On a caravan mover, the coupling post swivels in a spherical bearing at the bottom of a collar, and one piece must hold that bearing down and stop the post's tilt at 6°. From the bearing's top face, the collar's 55 mm bore rises 26 mm, and four M8 screws enter it radially at 16 mm; the bearing's outer ring is 47 mm across and its centre lies 9 mm below that face. The post's neck is 30 mm thick, with a rubber ring of 29 mm bore and 7 mm cord round it that stands the unloaded post upright and keeps rain out. If the mover rears, the stop takes 290 N·m. Production is 1,500 a year.

Everything here is round about one axis, so it is a turned ring of S355, 54.9 mm across and 26 mm high. It slides into the collar and ends level with its top.

The stop is a cone rather than an edge. It opens at 6°, so the tilted neck lies along 15 mm of it. The middle of that length is 26.5 mm above the swivel's centre, which makes the force 290 / 0.0265 = 11 kN, or up to 15 kN if the neck bears at the cone's lower end. The close fit in the bore passes this on to the collar.

Below the cone, a 42.6 mm room squeezes the rubber ring slightly and keeps it under a ledge. The retainer's lower face holds down the bearing's outer ring and clears its ball.

A groove 8.2 mm wide takes the tips of the M8 screws. They bear on its floor and its sides stop the piece from lifting, at any angle of assembly.

CAD program (CadQuery, mm):

```python
"""Retainer."""

import math
import cadquery as cq

LEAD_IN = 0.5
COLLAR_H = 50
COLLAR_BORE = 55
COLLAR_SCREW_Z = 40
SWIVEL_C = 18
SWIVEL_SEAT, SWIVEL_TILT = 6, 6  # the seat's height in the collar; degrees each way
NECK_D = 30
RETAINER_H, RETAINER_CONE, RETAINER_ROOM, RETAINER_PLAY = COLLAR_H - SWIVEL_SEAT - SWIVEL_C, (10, 25), 42.6, 0.1
RETAINER_LIP, RETAINER_LIP_H, RETAINER_GROOVE = (42, 50), 3, (50.6, 8.2)  # bore and outside; the groove's floor, on which the screws' tips bear, and its width


def turned(profile):
    """A solid of revolution about z through corners (radius, z)."""
    return cq.Workplane("XZ").polyline(profile).close().revolve(360, (0, 0, 0), (0, 1, 0))


def row(count, pitch, middle=0):
    return [middle + (k - (count - 1) / 2) * pitch for k in range(count)]


RETAINER_GROOVE_ZS = row(2, RETAINER_GROOVE[1], COLLAR_SCREW_Z - SWIVEL_SEAT - SWIVEL_C)


def retainer_profile():
    """Radius and height; at full tilt the neck lies along the cone."""
    tilt, outer, floor, (bore, lip) = math.radians(SWIVEL_TILT), (COLLAR_BORE - RETAINER_PLAY) / 2, RETAINER_GROOVE[0] / 2, [d / 2 for d in RETAINER_LIP]
    cone = [(round(NECK_D / 2 / math.cos(tilt) + (SWIVEL_C / 2 + z) * math.tan(tilt) + 0.03, 2), z) for z in reversed(RETAINER_CONE)]
    (low, high), room, shoulder = RETAINER_GROOVE_ZS, RETAINER_ROOM / 2, RETAINER_H - RETAINER_LIP_H
    return [(room + LEAD_IN, 0), (outer - LEAD_IN, 0), (outer, LEAD_IN), (outer, low), (floor, low), (floor, high), (outer, high), (outer, shoulder), (lip, shoulder), (lip, RETAINER_H), (bore, RETAINER_H),
            *cone, (room, RETAINER_CONE[0]), (room, LEAD_IN)]


def make_retainer():
    return turned(retainer_profile())


result = make_retainer()
```
